- Joins a driven wheel's fork to its tiller and turns in the base. 40 a year, indoors.
- Heights count up from the fork's top face, on the steering axis.
- Fork: 12.7 mm plate with a 40 mm bore and four 9 mm holes on a 76 mm circle.
- Two 32008 taper roller bearings, bore 40. With their seal rings they fill 11.3 to 66.3 mm. A self-locking KM8 nut (M40 × 1.5, 9 high), which needs no tab washer or keyway, sets them from above.
- The bearing housing's lower end is at 13.3 mm.
- Tiller tube, 42.4 × 3.6, stands at 77.3 mm. It has two 8.5 mm holes, 22 and 58 mm above its foot, on one side.
- An 8 mm cable runs down the axis.
- Loads: 9 kN upward; 1.25 kN sideways at the floor, 335 mm below the fork's face; 200 N on the tiller, 0.8 m above its foot.

The sideways push decides the section. At the lower bearing it bends the stem with 1.25 kN × 0.35 m = 440 N m. A 40 mm round with a 16.5 mm cable bore sees 72 MPa, which 42CrMo4 carries with ample reserve for knocks.

All diameters share one axis, so I turn it from bar. A 100 × 10 mm flange lies on the fork, with a short spigot in its bore and four M8 threads; 10 mm thickness fits under the housing. A 52 mm shoulder stops the lower bearing at 11.3 mm. The seat is 40.015 mm for a press fit, and M40 × 1.5 follows for the locknut.

Above it an 80 mm long spigot of 34.7 mm enters the tube, whose bore is 35.2. Two M8 threads in its side meet the tube's holes. The tube stands on the step at the thread's end, so its screws don't carry its weight.

The model, in build123d:

```python
"""Steering stem."""

import math
from build123d import *

P13 = 12.7
P16 = 15.88
P19 = 19.05
P25 = 25.4
UP = (0, 0, 1)
FAR = (0, 1, 0)
BASE_Z = 200
BALLAST_COUNT = 3
BALLAST_Z = BASE_Z + P19
DECK_PLATE_Z = BALLAST_Z + BALLAST_COUNT * P25
STEEL_TOP = DECK_PLATE_Z + P16
FORK_TOP_Z = 322
POST_L = 58
BRACKET_Z = STEEL_TOP + POST_L
BRACKET_TOP = BRACKET_Z + P16
STEER_SEATS = (-19.5, -3.5)  # backs of the two cups
STEM_Z = FORK_TOP_Z + P13
STEM_FLANGE_D, STEM_FLANGE_T, STEM_PCD, STEM_PILOT, STEM_BORE = 100, 10, 76, 40, 16.5  # the wheel's cable runs through the stem
TILLER_Z = 412
TILLER_SPIGOT_D = 34.7
TILLER_SPIGOT_L = 80
TILLER_SCREW_ZS = (22, 58)
TAPER_ID = 40
TAPER_T = 19
CONE_SEAT = TAPER_ID + 0.015
SEAL_T = 0.5


def at(x, y, z, way=UP):
    """A place whose z points along way: out of the face that a hole or a screw enters."""
    return Plane(origin=(x, y, z), z_dir=way).location


def spots(points, z, way=UP):
    return [at(x, y, z, way) for x, y in points]


def circle_of(pcd, angles, centre=(0, 0)):
    """Points on a bolt circle, at the given angles or so many evenly."""
    angles = [360 * k / angles for k in range(angles)] if isinstance(angles, int) else angles
    return [(centre[0] + pcd / 2 * math.cos(math.radians(a)), centre[1] + pcd / 2 * math.sin(math.radians(a))) for a in angles]


STEM_POINTS = circle_of(STEM_PCD, (45, 135, 225, 315))


def outline(points, plane=Plane.XY):
    """A sketch through the points; a third number rounds that corner."""
    area = sum(a[0] * b[1] - b[0] * a[1] for a, b in zip(points, [*points[1:], points[0]]))
    with BuildSketch(plane) as sketch:
        Polygon(*[p[:2] for p in (points if area > 0 else points[::-1])], align=None)
        for x, y, radius in (p for p in points if len(p) > 2):
            fillet(sketch.vertices().sort_by_distance((x, y, 0))[0], radius)
    return sketch.sketch


def turn(profile, mode=Mode.ADD):
    """Revolves (radius, z) points about z."""
    revolve(outline(profile, Plane.XZ), axis=Axis.Z, mode=mode)


def cut(places, profile):
    tool = Solid.revolve(Face(Wire.make_polygon([(r, 0, z) for r, z in profile])), 360, Axis.Z)
    with Locations(*places):
        add(tool, mode=Mode.SUBTRACT)


def drill(places, d, depth):
    cut(places, [(0, 0.5), (d / 2, 0.5), (d / 2, -depth), (0, -depth)])


STEM_SHOULDER = BRACKET_TOP + STEER_SEATS[0] - TAPER_T - SEAL_T - STEM_Z
STEM_NUT = BRACKET_TOP + STEER_SEATS[1] + TAPER_T + SEAL_T - STEM_Z
STEM_NECK = TILLER_Z - STEM_Z
STEM_PROFILE = [(STEM_PILOT / 2 - 0.8, -6), (STEM_PILOT / 2 - 0.02, -5.2), (STEM_PILOT / 2 - 0.02, 0), (STEM_FLANGE_D / 2, 0), (STEM_FLANGE_D / 2, STEM_FLANGE_T),
                (26, STEM_FLANGE_T), (26, STEM_SHOULDER), (CONE_SEAT / 2, STEM_SHOULDER), (CONE_SEAT / 2, STEM_NUT - 2), (TAPER_ID / 2, STEM_NUT - 1.9), (TAPER_ID / 2, STEM_NECK - 1), (TAPER_ID / 2 - 1, STEM_NECK),
                (TILLER_SPIGOT_D / 2, STEM_NECK), (TILLER_SPIGOT_D / 2, STEM_NECK + TILLER_SPIGOT_L - 2), (TILLER_SPIGOT_D / 2 - 2, STEM_NECK + TILLER_SPIGOT_L)]

with BuildPart() as stem:
    turn([(STEM_BORE / 2, STEM_PROFILE[0][1]), *STEM_PROFILE, (STEM_BORE / 2, STEM_PROFILE[-1][1])])
    drill(spots(STEM_POINTS, STEM_FLANGE_T), 8, STEM_FLANGE_T)
    drill([at(0, TILLER_SPIGOT_D / 2, STEM_NECK + z, FAR) for z in TILLER_SCREW_ZS], 8, TILLER_SPIGOT_D / 2)

result = stem.part
```
